Operators of a spray turntable hang a masking cloth over its front fittings and hold it with a spring clamp. They need something to clamp to.

Put it upright on the steel top plate, at the front left corner, parallel to the front edge. The corner leaves 70 mm along that edge. The clamp opens to 15 mm and its jaws reach 30 mm down. The cloth can tug with 100 N at the upper edge, forward or back.

Hands and cloth pass over it all day, and hot metal dust falls on it. It is painted together with the table. One per table makes 200 a year.

This needs no more than a small upright plate. It is laser-cut from 4.76 mm mild steel, which welds to the table's top and slips easily into a clamp that opens to 15 mm.

It stands 40 mm high, so the jaws get their full 30 mm and stay clear of the weld at the foot. At 58 mm wide it fits the 70 mm at the corner and leaves room for the weld at both ends.

A tug of 100 N at the top bends the foot with 4 N m. The section modulus there is 58 × 4.76² / 6 = 219 mm³, so the stress is 18 MPa.

The corners are rounded to 2 mm, and tumbling takes off the sharp laser edge, so neither cloth nor hands get cut. There is no hole, as the clamp needs none.

The model, in build123d:

```python
"""Top tab, drawn lying flat about its middle: on the table x runs along the front edge and y points up, so the foot is at y = -20."""

import math
from collections import namedtuple
from build123d import *

CUT = Mode.SUBTRACT


def up(z, x=0, y=0):
    return Plane((x, y, z), (1, 0, 0), (0, 0, 1))


def corners(w, h):
    return [(w / 2, h / 2), (-w / 2, h / 2), (-w / 2, -h / 2), (w / 2, -h / 2)]


def outline(points):
    """A face through points (x, y) or (x, y, corner radius)."""
    spots, runs = [Vector(p[0], p[1]) for p in points], []
    for k, p in enumerate(points):
        here = spots[k]
        if len(p) < 3 or not p[2]:
            runs.append([here])
            continue
        a, b = (spots[k - 1] - here).normalized(), (spots[(k + 1) % len(spots)] - here).normalized()
        half = math.radians(a.get_angle(b)) / 2
        leg = p[2] / math.tan(half)
        runs.append([here + a * leg, here + (a + b).normalized() * (p[2] / math.sin(half) - p[2]), here + b * leg])
    edges = []
    for run, following in zip(runs, runs[1:] + runs[:1]):
        if len(run) == 3:
            edges.append(Edge.make_three_point_arc(*run))
        if (run[-1] - following[0]).length > 1e-6:
            edges.append(Edge.make_line(run[-1], following[0]))
    face = Face(Wire(edges))
    return face if face.normal_at().Z > 0 else -face


def oblong(w, h, r=0, x=0, y=0):
    return outline([(x + u, y + v, r) for u, v in corners(w, h)])


def prism(sketch, plane, height, draft=0.0, edge=0.0):
    """The sketch raised from the plane (sunk, if height is negative), with draft and a rounded far edge."""
    face, way = plane * sketch, plane.z_dir * height
    if draft:
        solid = Solid.extrude_taper(face if height > 0 else -face, way, draft)
    else:
        solid = Solid.extrude(face, way)
    if edge:
        solid = solid.fillet(edge, solid.faces().sort_by(Axis(plane.origin, way))[-1].edges())
    return solid


def pad(sketch, plane, height, draft=0.0, edge=0.0, mode=Mode.ADD):
    if draft or edge:
        add(prism(sketch, plane, height, draft, edge), mode=mode)
    else:
        extrude(plane * sketch, height, dir=plane.z_dir, mode=mode)


def half_section(profile, plane):
    """The profile (diameter, height[, corner radius]) drawn beside the plane's normal."""
    return Plane(plane.origin, plane.x_dir, -plane.y_dir) * outline([(p[0] / 2, *p[1:]) for p in profile])


def turned(profile, plane=Plane.XY, mode=Mode.ADD):
    revolve(half_section(profile, plane), Axis(plane.origin, plane.z_dir), mode=mode)


def round_body(profile, plane=Plane.XY):
    return Solid.revolve(half_section(profile, plane), 360, Axis(plane.origin, plane.z_dir))


def ring(outside, inside, z0, z1):
    return [(inside, z0), (outside, z0), (outside, z1), (inside, z1)]


def one(builder):
    """The finished piece, as a single solid."""
    (solid,) = builder.part.solids()
    return solid


POINT = 0.5 / math.tan(math.radians(70))    # height of a 140 degree drill point, in diameters
JIG_POINT = 0.5 / math.tan(math.radians(59))
STOCK = 3                                   # machining stock on castings
Holes = namedtuple("Holes", "plane spots d depth thread length sink over reamed point", defaults=(0, 0, 0, 0, False, POINT))
Seat = namedtuple("Seat", "plane d depth cored over lead", defaults=(0, 0, 0, 0))
Flat = namedtuple("Flat", "plane sketch over walls", defaults=(STOCK, False))
Spigot = namedtuple("Spigot", "plane d height outside lead", defaults=(0.6,))


def pilot_drill(h):
    return round(h.d - (0.5 if h.d > 13 else 0.2), 1) if h.reamed else h.d


def drill_profile(h):
    drill = pilot_drill(h)
    depth = h.depth + 2 * h.reamed
    steps = [(h.sink, h.over + 1), (h.sink, 0)] if h.sink else []
    top = 0 if h.sink else h.over
    if not drill:
        return [(0, steps[0][1]), *steps, (0, 0)]
    if h.thread:
        steps += [(h.thread, top), (h.thread, -h.length), (drill, -h.length)]
    elif h.reamed:
        end = depth - 0.1 if h.point == JIG_POINT else h.depth      # in the jig the reamer follows the drill down
        steps += [(h.d, top), (h.d, -end), (drill, -end)]
    else:
        steps += [(drill, top)]
    return [(0, steps[0][1]), *steps, (drill, -depth), (0, -depth - h.point * drill)]


def machine(*features):
    """Cuts faces, seats and holes, in the order given."""
    for f in features:
        if isinstance(f, Holes):
            tool = round_body(drill_profile(f))
            add([f.plane.location * Pos(*spot) * tool for spot in f.spots], mode=CUT)
        elif isinstance(f, Seat):
            mouth = [(f.d + 2 * f.lead, f.over), (f.d + 2 * f.lead, 0), (f.d, -f.lead)] if f.lead else [(f.d, f.over)]
            turned([(0, f.over), *mouth, (f.d, -f.depth), (0, -f.depth)], f.plane, CUT)
        elif isinstance(f, Flat):
            pad(f.sketch, f.plane, f.over + 0.5, mode=CUT)
        elif isinstance(f, Spigot):
            turned([(f.d, 0), (f.outside, 0), (f.outside, f.height + 1), (f.d - 2 * f.lead, f.height + 1), (f.d - 2 * f.lead, f.height), (f.d, f.height - f.lead)], f.plane, CUT)
        else:
            turned(ring(f.d, 0, 0, BACK_CUTTER), f.plane, CUT)


BACK_CUTTER = 5     # width of the back-facing cutter


def make_flat(sketch, thickness, *holes):
    with BuildPart() as p:
        pad(sketch, up(0), thickness)
        machine(*holes)
    return one(p)


TAB_THICK = 4.76


def top_tab_outline():
    return oblong(58, 40, 2)


result = make_flat(top_tab_outline(), TAB_THICK)
```
